Under the edge of a granite slab, an energy chain 36 mm wide must lie on something as it rolls out and back. Take the fixed end of the chain, on its centreline and at its base, as the datum: the slab's underside is 53 mm higher, and its edge is 43 mm inboard. The slab has M4 threads 58 mm inboard, at 9, 249 and 489 mm along the chain. The chain's end bracket is 30 mm long and takes M3 screws at 8 and 22 mm; the chain's bend reaches 525 mm at the end of travel. A cover's floor lies 7 mm below the datum. Chain and lines weigh about 10 N. Yearly need: 300.

The chain lies lower than the slab and outside its edge, so the tray is a Z in section: a flange under the granite, a wall down, and a floor that reaches outward under the chain. In 2 mm 5052 sheet that is one laser-cut blank with two folds.

The floor is 38 mm wide, and its wall stands 2 mm off the chain's side. The other side stays open, so the chain can be laid in from there. The tray is 545 mm long, which carries the lower run right to the farthest bend.

Strength is no issue: 10 N at 58 mm from the screws bends a section 545 x 2 mm by under 2 MPa. Height is tighter. Below the 2 mm floor, 5 mm is left to the cover, and the tails of the M3 x 8 screws take 3.5 mm of it.

The model, in build123d:

```python
"""Y chain tray."""

import math
from collections import namedtuple
from functools import cache
from build123d import *

TABLE_T = 140
TABLE_Z = 760
GUIDE_Y = -450
GUIDE_Z = 730
EAR_X = (59, 71)
Chain = namedtuple("Chain", "width height radius straights")
CHAINS = {"Y": Chain(36, 23, 38, 525), "X": Chain(26, 23, 38, 410), "Z": Chain(16.5, 15, 28, 395)}
CHAIN_HOLES = (8, 22)
TRAY_T = 2
Y_CHAIN_YZ, Y_CHAIN_X, Y_TRAY_X = (-530, 567), (-211, -266), (-735, -190)  # the ends are given fixed first, then moving
X_CHAIN_XZ = (157.5, -34)
X_CHAIN_Y = (80, 36)
Z_CHAIN_Y, Z_CHAIN_Z = 74, (690, 990)
CLEARANCE = {3: 3.4, 4: 4.5, 5: 5.5, 6: 6.6, 8: 9}
X, Y, Z = Vector(1, 0, 0), Vector(0, 1, 0), Vector(0, 0, 1)


def sin(degrees):
    return math.sin(math.radians(degrees))


def tan(degrees):
    return math.tan(math.radians(degrees))


def facing(at, normal, along):
    """A place on a face: z out of the face, x along it."""
    return Plane(origin=at, x_dir=along, z_dir=normal).location


def moved(frame, places):
    return [frame * place for place in places]


def rod(d, start, end):
    return Solid.make_cylinder(d / 2, end - start, Plane((0, 0, start)))


def shifted(corners, by, closed=True):
    """The corners of a line moved to its left; by is one distance, or one for each side."""
    points, count = [Vector(*c[:2]) for c in corners], len(corners)
    by = by if isinstance(by, list) else [by] * count
    out = []
    for k, point in enumerate(points):
        before, after = (point - points[k - 1]).normalized(), (points[(k + 1) % count] - point).normalized()
        if not closed and k in (0, count - 1):
            out.append(tuple(point + Z.cross(after if k == 0 else before) * by[k])[:2])
            continue
        turn = before.cross(after).Z
        point += (after * by[k - 1] - before * by[k]) / turn
        out.append((point.X, point.Y, *[r - math.copysign(1, turn) * by[k] for r in corners[k][2:]]))
    return out


def outline(corners, inset=0):
    """A face through corners (u, v, radius), whose sides are moved inward by inset."""
    area = sum(a[0] * b[1] - a[1] * b[0] for a, b in zip(corners, corners[1:] + corners[:1]))
    corners = shifted(corners if area > 0 else corners[::-1], inset)
    points, arcs, ends = [Vector(*c[:2]) for c in corners], [], []
    for k, point in enumerate(points):
        back, on = (points[k - 1] - point).normalized(), (points[(k + 1) % len(points)] - point).normalized()
        half, r = back.get_angle(on) / 2, corners[k][2] if len(corners[k]) > 2 else 0
        ends.append((point + back * r / tan(half), point + on * r / tan(half)))
        arcs.append([Edge.make_three_point_arc(ends[k][0], point + (back + on).normalized() * (r / sin(half) - r), ends[k][1])] if r else [])
    return Face(Wire([edge for k, arc in enumerate(arcs) for edge in (Edge.make_line(ends[k - 1][1], ends[k][0]), *arc)]))


def folded(line, t):
    """The section of a sheet that lies to the left of line; its corners are (u, v, inner bend radius)."""
    near = list(line)
    for k in range(1, len(line) - 1):
        a, b, c = (Vector(*p[:2]) for p in line[k - 1:k + 2])
        near[k] = (b.X, b.Y, line[k][2] + t * ((b - a).cross(c - b).Z > 0))
    return outline(near + shifted(near, t, closed=False)[::-1])


def cut(places, cutter):
    add([place * cutter for place in places], mode=Mode.SUBTRACT)


def drill(places, d, depth):
    """Plain holes into the piece under the face."""
    cut(places, rod(d, -depth, 0))


def clear(places, m, grip):
    """Clearance holes for screws of size m through the piece that lies on the face."""
    cut(places, rod(CLEARANCE[m], 0, grip))


Y_CHAIN_TOP, X_CHAIN_TOP, Z_CHAIN_X = (base + way * (2 * CHAINS[axis].radius + CHAINS[axis].height) for axis, base, way in (("Y", Y_CHAIN_YZ[1] - GUIDE_Z, 1), ("X", X_CHAIN_XZ[1], 1), ("Z", EAR_X[1], -1)))
CHAIN_ENDS = {"Y": (facing((Y_CHAIN_X[0], *Y_CHAIN_YZ), Z, -X), facing((Y_CHAIN_X[1], Y_CHAIN_YZ[0] - GUIDE_Y, Y_CHAIN_TOP), -Z, -X)),
              "X": (facing((X_CHAIN_XZ[0], X_CHAIN_Y[0], X_CHAIN_XZ[1]), Z, Y), facing((X_CHAIN_XZ[0], X_CHAIN_Y[1], X_CHAIN_TOP), -Z, Y)),
              "Z": (facing((EAR_X[1], Z_CHAIN_Y, Z_CHAIN_Z[0]), -X, -Z), facing((Z_CHAIN_X, Z_CHAIN_Y, Z_CHAIN_Z[1]), X, -Z))}
CHAIN_SCREWS = [Pos(x, 0) for x in CHAIN_HOLES]
Y_TRAY_SCREWS = [facing((x, -472, TABLE_Z - TABLE_T), -Z, X) for x in (-700, -460, -220)]
Y_TRAY_WALL = Y_CHAIN_YZ[0] + CHAINS["Y"].width / 2 + TRAY_T
Y_TRAY = [(-462, TABLE_Z - TABLE_T), (Y_TRAY_WALL, TABLE_Z - TABLE_T, TRAY_T), (Y_TRAY_WALL, Y_CHAIN_YZ[1], TRAY_T), (Y_CHAIN_YZ[0] - CHAINS["Y"].width / 2, Y_CHAIN_YZ[1])]


@cache
def make_y_chain_tray():
    """Hangs under the granite; the chain's lower run lies on it.

    Drawn in the machine's axes: the brief's datum is at (-211, -530, 567), the chain runs from it toward -X, and inboard is +Y.
    """
    with BuildPart() as tray:
        with BuildSketch(Plane.YZ.offset(Y_TRAY_X[0])):
            add(folded(Y_TRAY, TRAY_T))
        extrude(amount=Y_TRAY_X[1] - Y_TRAY_X[0])
        clear(Y_TRAY_SCREWS, 4, TRAY_T)
        drill(moved(CHAIN_ENDS["Y"][0], CHAIN_SCREWS), CLEARANCE[3], TRAY_T)
    return tray.part


result = make_y_chain_tray()
```
